Blade for a small drone's rotor that turns clockwise, seen from above. Two make a rotor; each swings freely on its own screw, so that it folds.

Datum: rotor axis, at the motor's top face; sizes in mm.

- Pivot: 4.2 from the rotor axis, the other blade's opposite. Shoulder 2.5 across and 2.9 long, head 3.5 x 0.9. The blade swings 105 degrees each way.
- Tips: the next rotor's axis is 124 away and its blades are as long.
- A strap round the arm stands 0.4 above the datum face, 50 to 58 from the rotor axis. Clear it, also when the blade droops in its play.
- Thrust per rotor: 0.71 N in hover, 1.7 N at most. Speed: 10,700 rpm in hover, up to 15,000.
- Light and cheap to replace; 200,000 a year.

Centrifugal pull governs the root. I estimate 0.7 g with its centre 28 mm out; at 15,000 rpm (1,571 rad/s) that pulls 0.0007 × 0.028 × 1,571² = 48 N. The boss, 5.3 mm across with a 2.6 mm bore, carries it on 2.7 × 2.8 = 7.6 mm², at about 6 MPa. The neck beside the boss, about 4 × 1.9 mm, has more to bear: the blade's mass lies about 1.7 mm above its middle, so the pull also bends it, by 48 × 1.7 = 82 N·mm. On 4 × 1.9² / 6 = 2.4 mm³ that is 34 MPa, with the pull itself about 40 MPa; lift bends the other way and eases it. PA6-GF30 bears about 100 MPa when moist, so it holds, and moulding gives every blade the same twist.

The tip is 59.5 mm from the rotor axis, as large as the spacing allows with 5 mm between tip circles.

The section is cambered and round-edged. Its slope falls from 20 degrees near the root to 8 near the tip, where the air meets it faster. Thickness falls from 2.2 to 0.85 mm, which keeps mass off the tip.

The boss has 0.1 mm of end play on the screw. It tilts between its own outer edge, 2.6 mm from the pivot, and the far edge of the screw's head, 1.75 mm from it, so the tip can droop by about 0.1 × 52.7 / 4.35 = 1.2 mm. The outer blade therefore rises, and passes about 3 mm over the strap, 2 mm when drooped. A counterbore sinks the screw's head.

The part in CadQuery (millimetres):

```python
"""Blade CW.

Origin: the blade's pivot, at the boss's underside, which lies on the motor's top face; the rotor axis is at x = -4.2. X runs to the tip, Z up.
"""

import math
import cadquery as cq

BLADE_BOSS_D = 5.3
BLADE_BOSS_H = 3.8
BLADE_SEAT = 2.8
BLADE_PIN = 2.5
BLADE_PLAY = 0.1  # on its screw, across and along
BLADE_ROWS = [(1.9, 1.5, 2.3, -1.5, 1.8, 2.2), (4.5, 2.6, 3.2, -3.4, 1.2, 1.5), (8.5, 4, 4.4, -6.8, 0.5, 1.2), (13, 4.9, 5, -8.2, 0.2, 1.1), (22, 4.8, 5.2, -7.6, 1.3, 1), (34, 4, 5.1, -6.1, 2.6, 0.9), (45, 3.1, 4.9, -4.8, 3.5, 0.85), (51.5, 2, 4.7, -4.2, 3.8, 0.85), (55.3, -0.8, 4.4, -4, 4, 0.85)]


def turned(profile):
    """An (r, z) profile revolved about Z, with its seam on -X."""
    return cq.Workplane("XZ").polyline([(-r, z) for r, z in profile]).close().revolve(360, (0, 0, 0), (0, 1, 0))


def loop(points):
    """The smooth closed curve, in two halves, that rounds off a polygon and touches the middle of each side."""
    n = len(points) // 2
    sides = [(points[k - 1], points[k]) for k in range(len(points))]
    halves = [sides[: n + 1], sides[n:] + sides[:1]]
    return cq.Wire.assembleEdges(
        [
            cq.Edge.makeSpline(
                [(a + b) * 0.5 for a, b in half],
                tangents=[b - a for a, b in half],
                parameters=[float(k) for k in range(len(half))],
                scale=False,
            )
            for half in halves
        ]
    )


def faired(rows, count):
    """Rows at even steps, on curves that pass through the given ones and never overshoot them."""
    steps = [math.hypot(b[0] - a[0], max(abs(v - u) for u, v in zip(a[1:], b[1:]))) ** 0.8 for a, b in zip(rows, rows[1:])]
    rates = [[(v - u) / h for u, v in zip(a, b)] for a, b, h in zip(rows, rows[1:], steps)]
    slopes = [rates[0], *([2 * p * q / (p + q) if p * q > 0 else 0 for p, q in zip(a, b)] for a, b in zip(rates, rates[1:])), rates[-1]]
    out = []
    for i in range(count):
        s, k = i * sum(steps) / (count - 1), 0
        while k < len(steps) - 1 and s > steps[k]:
            s, k = s - steps[k], k + 1
        t, h = s / steps[k], steps[k]
        out.append([(1 + 2 * t) * (1 - t) ** 2 * a + t * (1 - t) ** 2 * h * p + t * t * (3 - 2 * t) * b + t * t * (t - 1) * h * q for a, b, p, q in zip(rows[k], rows[k + 1], slopes[k], slopes[k + 1])])
    return out


BLADE_SCREW = (3.5, 0.9, BLADE_PIN, BLADE_SEAT + BLADE_PLAY, 1.6, 0.35, 1.95, 1.27)


def blade_section(x, lead_y, lead_z, trail_y, trail_z, thickness):
    """A cambered section, round at both edges."""
    lead, chord = cq.Vector(x, lead_y, lead_z), cq.Vector(0, trail_y - lead_y, trail_z - lead_z)
    up = cq.Vector(0, chord.z, -chord.y).normalized()
    stations = [(0, 0.55), (0.1, 1), (0.35, 1.05), (0.65, 1), (0.9, 0.95), (1, 0.55)]
    face = lambda way: [lead + chord * s + up * (0.16 * chord.Length * s * (1 - s) + way * t * thickness / 2) for s, t in stations]
    return loop(face(1)[3:] + face(-1)[::-1] + face(1)[:3])


def make_blade_ccw():
    r = BLADE_BOSS_D / 2
    boss = turned([(0, 0), (r - 0.05, 0), (r, 2), (r - 0.05, BLADE_BOSS_H - 0.2), (r - 0.2, BLADE_BOSS_H), (0, BLADE_BOSS_H)])
    blade = cq.Solid.makeLoft([blade_section(*row) for row in faired(BLADE_ROWS, 20)])
    return (
        boss.union(cq.Workplane(obj=blade))
        .copyWorkplane(cq.Workplane("XY", origin=(0, 0, BLADE_BOSS_H)))
        .pushPoints([(0, 0)])
        .cboreHole(BLADE_PIN + BLADE_PLAY, BLADE_SCREW[0] + 0.2, BLADE_BOSS_H - BLADE_SEAT, depth=5)
    )


result = make_blade_ccw().mirror("XZ")
```
